A forklift's hydraulic pump hangs below its upright motor, and this shelf carries the pair in a corner of the chassis. X is measured right from the truck's centre plane, y forward from the crown of its rear cover; the bumper stands out 100 mm behind that.

- Bulkhead face at y = 470 and side plate face at x = 510; both are steel and can be welded to.
- Motor axis at x 390, y 310. Four M10 screws on a 260 mm circle, at 45° to the axes, enter from above and reach 11 mm below the motor's feet.
- The pump has a 130 mm flange and is lowered through the shelf while attached to the motor.
- A 15 mm pressure pipe rises at x 410, y 444, through a grommet for a 40 mm hole, whose middle is at x 410, y 440.
- The drive unit's plate ends at x = 265, at the same height.
- Motor and pump weigh 56 kg; allow three times their weight for bumps.
- 120 a year.

With two walls meeting in a corner, a flat plate welded along two edges needs no legs. It measures 240 × 290 mm, and its free side stops at x = 270, 5 mm short of the drive unit's plate.

I use 12 mm S355, laser cut. That gives the M10 screws a full 11 mm of thread in the plate itself, so no nuts have to be held from below. The bump load is only 56 × 9.81 × 3 = 1.6 kN.

The central opening is 150 mm, which leaves 10 mm all round the pump's flange as the unit is lowered. The pipe hole lies in the strip next to the bulkhead, with 36 mm of plate between it and the large opening. The free corner is rounded to 20 mm.

The model, in CadQuery:

```python
"""Pump shelf."""

import cadquery as cq

HALF = 525
WALL = 15
INSIDE = HALF - WALL
BULK_Y = 470
PUMP = (390, 310)
PUMP_CIRCLE = 260
VALVES = (390, 980)
VALVE_PORTS = (-60, -20, 20)
WAY_D = 40
PUMP_WAY = (VALVES[0] + VALVE_PORTS[2], 440)

result = (
    cq.Workplane("XY")
    .moveTo(270, 180)
    .rect(INSIDE - 270, BULK_Y - 180, centered=False)
    .extrude(-12)
    .edges("|Z and <X and <Y")
    .fillet(20)
    .pushPoints([PUMP_WAY])
    .hole(WAY_D)
    .pushPoints([PUMP])
    .hole(150)
    .center(*PUMP)
    .polarArray(PUMP_CIRCLE / 2, 45, 360, 4)
    .hole(10)
)
```
